- The fixed half of the left wing hinge on a folding-wing drone; it joins the hinge pin to the end of the wing tube.
- Datum: centre of the tube's open end. x outboard, y aft, z up.
- Tube: square carbon, 10 x 10 mm inside. An M3 screw comes through its lower wall at x = -14.
- Hinge point: (16, 2, 2.5). The axis points inboard, forward and up, 40° from the span and 45° above level.
- Below the hinge point lies the flange of the wing's bush, 18 mm across, which rubs on this part. The wing turns 105°.
- Pin: 7.98 mm neck above a 9.97 mm shoulder at the hinge point. Its M6 thread starts 6.8 mm above the shoulder and takes a 12 mm washer and a nut.
- Load at the tube's end: 6.7 N m from lift together with 7.9 N m from thrust at full throttle.
- Outdoors, dry. Five a year.

Two directions 57° out of line meet in one small, highly loaded piece, so it is milled from solid 7075-T6, with the hinge features cut on an angle plate.

A 9.9 mm square spigot, 25 mm long, fits the tube with room for adhesive. Its section modulus is 162 mm³. Adding both moments gives 14.6 N m and 90 MPa, far below the alloy's yield of about 500 MPa. The M3 screw crosses it 14 mm in and backs up the bond.

The eye is 7 mm thick, so the nut seats just past the start of the pin's thread. Its round nose has a 7 mm radius about the 8 mm bore, leaving a 3 mm wall at its foot. Near the top the block's front and upper faces trim that wall to 1.4 and 1.7 mm, and the washer overhangs by up to 0.6 mm. The nut, 10 mm across flats, is still backed by the eye, and with the wing spread, lift and thrust press the pin's upper end towards the solid block. With the wing turned 105° for hover, thrust presses it forward and down instead, about 45° from the thinnest spot of the front wall. Even full throttle then bends the pin with only 7.9 x sin 45° = 5.6 N m, or 1.2 kN at each end of the bore on an arm of two thirds of its 7 mm. Half of that on 1.4 x 3.5 mm of wall makes about 120 MPa, still far below yield. A land 13 mm across stands 0.5 mm proud of the lower face. Only this land touches the bush's flange, and the rest of the block stays clear of the turning wing.

CAD program (OpenSCAD, mm):

```openscad
// Knuckle L. The centre of the tube's open end is at (66, 48, 5); x outboard, y aft, z up.

$fn = 96;
eps = 0.01;

TUBE_END = 66;
TUBE = 12;
TUBE_AT = [48, 5];
CROSS_SCREW_X = 52;
KNUCKLE_SPIGOT = 25;
HINGE_AT = [82, 50, 7.5];
HINGE_AZIMUTH = 40;
HINGE_ELEVATION = 45;
LAND = 0.5;
EYE_R = 7;
EYE_TOP = 7;
KNUCKLE = [25, 42, 57, -1, 16.5];  // length, y0, y1, z0, z1
KNUCKLE_FLANK = 35;
KNUCKLE_BOSS = 13;
PIN_NECK = 8;
LEAD_IN = 0.3;

// Turn about the hinge axis that points the nose outboard.
HINGE_SPIN = atan2(-sin(HINGE_AZIMUTH), sin(HINGE_ELEVATION) * cos(HINGE_AZIMUTH));

NOSE_APEX = EYE_R / sin(KNUCKLE_FLANK);
SPIGOT_HALF = TUBE / 2 - 1.05;

// Places children on the hinge, with z along its axis.
module at_hinge() {
    translate(HINGE_AT)
        rotate([0, HINGE_ELEVATION - 90, HINGE_AZIMUTH])
            rotate(HINGE_SPIN)
                children();
}

// A through bore with a lead-in at each end.
module seat(d, depth) {
    r = d / 2;
    wide = r + LEAD_IN + eps;
    rotate_extrude()
        polygon([
            [0, -eps], [wide, -eps], [r, LEAD_IN],
            [r, depth - LEAD_IN], [wide, depth + eps], [0, depth + eps]
        ]);
}

module slab(x0, x1, y0, y1, z0, z1) {
    translate([x0, y0, z0])
        cube([x1 - x0, y1 - y0, z1 - z0]);
}

// The round eye, widening along its two flanks.
module knuckle_nose() {
    back = NOSE_APEX - 50 * cos(KNUCKLE_FLANK);
    side = 50 * sin(KNUCKLE_FLANK);
    hull() {
        circle(EYE_R);
        polygon([[back, -side], [NOSE_APEX - EYE_R, 0], [back, side]]);
    }
}

module knuckle_body() {
    intersection() {
        slab(TUBE_END, TUBE_END + KNUCKLE[0], KNUCKLE[1], KNUCKLE[2], KNUCKLE[3], KNUCKLE[4]);
        at_hinge()
            translate([0, 0, LAND])
                linear_extrude(30 - LAND)
                    knuckle_nose();
    }
}

module spigot() {
    y = TUBE_AT[0];
    z = TUBE_AT[1];
    half = SPIGOT_HALF;
    slab(TUBE_END - KNUCKLE_SPIGOT, TUBE_END + eps, y - half, y + half, z - half, z + half);
}

difference() {
    union() {
        knuckle_body();
        at_hinge()
            cylinder(d = KNUCKLE_BOSS, h = LAND + eps);
        spigot();
    }

    at_hinge() {
        translate([-EYE_R, -30, EYE_TOP])
            cube([40, 60, 30]);
        seat(PIN_NECK, EYE_TOP);
    }

    translate([CROSS_SCREW_X, TUBE_AT[0], TUBE_AT[1] - SPIGOT_HALF - eps])
        cylinder(d = 3, h = 2 * SPIGOT_HALF + 2 * eps);
}
```
